On an oil gun the meter is joined by a threaded nipple, and the user wants the display upright whatever turn the thread ends on. This part fixes the nipple at that turn and closes the joint. Distances are from the gun's nose face.

- Nose face: flat, 29 mm outside, with a G3/8 thread in it.
- Nipple: G3/8 male, with a plain neck of 14.8 mm from 1.5 mm inside the nose to 4.5 mm outside. Its thread ends at 12.5 mm in a relief groove, and a plain land, 16.66 mm across, runs from 15 mm to its own hexagon at 16.5 mm. The part must be able to back off.
- An O-ring, 14.5 × 2.5 mm, lies round the neck on the nose face and must be pressed against both.
- Oil up to 15 bar; knocks on the meter.
- Splashes, rain, spanner use.

1,000 are needed a year.

The joint must seal at any angle, so the thread can't be the seal and a washer under a fixed shoulder won't work. A nut with a conical recess does it: the cone pushes the O-ring inwards onto the neck and down onto the nose at once.

The recess is 24.2 mm wide at the face and has the 118° angle of a drill point, so one drill cuts it. Outside it, a flat ring out to the nose's 29 mm edge, 200 mm² in area, meets the metal. That takes the tightening force and limits the squeeze on the rubber.

The nut is 10 mm thick. The recess takes 2.3 mm of the thread and the nipple's plain neck another 2.2 mm, so 5.5 mm engage, or four turns. There are 5 mm left for backing off, before the nipple's land stops the nut's thread.

It is turned from 30 mm hexagon bar, so the flats cover the whole nose. The material is free-cutting steel, zinc plated against rain.

The part in OpenSCAD (millimetres):

```openscad
// Lock nut.

$fn = 96;

G38 = [16.66, 1.337, 15.3];
LOCK_NUT_L = 10;
NOSE_SEAT = 24.2;
eps = 0.01;

// A half section of [radius, z] points, revolved about Z.
module turned(points) {
    rotate_extrude() polygon(points);
}

// A hexagon with its corners chamfered at both ends.
module hexagon(flats, z0, z1) {
    r = flats / 2 - 0.1;
    c = flats / 16;
    intersection() {
        translate([0, 0, z0])
            cylinder(h = z1 - z0, d = flats / cos(30), $fn = 6);
        turned([
            [0, z0], [r, z0], [r + 2 * c, z0 + 1.2 * c],
            [r + 2 * c, z1 - 1.2 * c], [r, z1], [0, z1]
        ]);
    }
}

// The length of a 118 degree drill point.
function point(d) = d / 2 / tan(59);

difference() {
    hexagon(30, 0, LOCK_NUT_L);
    translate([0, 0, -eps])
        cylinder(h = point(NOSE_SEAT) + eps, r1 = NOSE_SEAT / 2 + eps * tan(59), r2 = 0);
    translate([0, 0, -eps])
        cylinder(h = LOCK_NUT_L + 2 * eps, d = G38[0]);
}
```
